A guide is needed for the lower end of a circuit breaker's drive rod, 3,000 a year. The rod slides 55 mm inside a fixed copper tube of 38 mm bore, which carries load current; none of that may pass into the rod.

Zero is the rod's shoulder, 20 mm across. Above it the rod's seat is 16.95 mm across, and a clip sits 10 mm up. The guide goes between shoulder and clip.

The link's pin is 15 mm below the shoulder. If the rod jams with the contacts closed, the leaning link pushes the pin sideways with 5,800 × tan 5° = 510 N. The rod's other bearing is centred 20.3 mm above the shoulder, so the guide takes 510 × 35.3 / 15.3 = 1.2 kN.

Hot exhaust leaves the rod 20 mm above the shoulder and should be kept from the insulating link below. The tube has two rows of four 10 mm vents, all 45° off the line of the link's side thrust. With the contacts closed, one row is centred 24.8 mm above the shoulder and the other 28.2 mm below it, where the guide slides across it. The guide may warm by 80 K. It runs dry in SF6 for 2,000 operations, sealed for life.

Running dry against copper, insulating the rod and standing up to arced gas all point to PTFE. The part is a plain turned ring, 17 mm inside, 37.6 mm outside and 9.8 mm long.

The 0.4 mm of play in the tube is there for heat. PTFE grows by about 0.13 mm per metre and kelvin, so 38 mm × 80 K gives 0.4 mm. With half that play the ring would bind in the hot tube. Cold, the gap is only 0.2 mm all round, or 24 mm², while the upper row of vents, always above the guide, opens 4 × 78.5 = 314 mm². So the ring still keeps most of the exhaust away from the link.

The length nearly fills the space between shoulder and clip, leaving 0.2 mm so that the clip can snap in. It also spreads the side load: at the rod, 1,200 N over 17 × 9.8 mm is 7.2 MPa, and only in a jam.

The ring is unsplit, because it can pass over the rod from above before the clip goes on.

The part in CadQuery (millimetres):

```python
"""Crosshead. Runs in the fixed copper tube under the piston, takes the link's side thrust and keeps the exhaust off the link."""

import cadquery as cq

SIDE_PLAY = 0.2
PISTON_BORE = 38
GUIDE_L, GUIDE_PLAY = 10, 0.4  # the play lets the PTFE grow by 80 K
GUIDE_SEAT_D = 17
bore = GUIDE_SEAT_D
outside = PISTON_BORE - GUIDE_PLAY
height = GUIDE_L - SIDE_PLAY

result = cq.Workplane("XY").circle(outside / 2).circle(bore / 2).extrude(height)
```
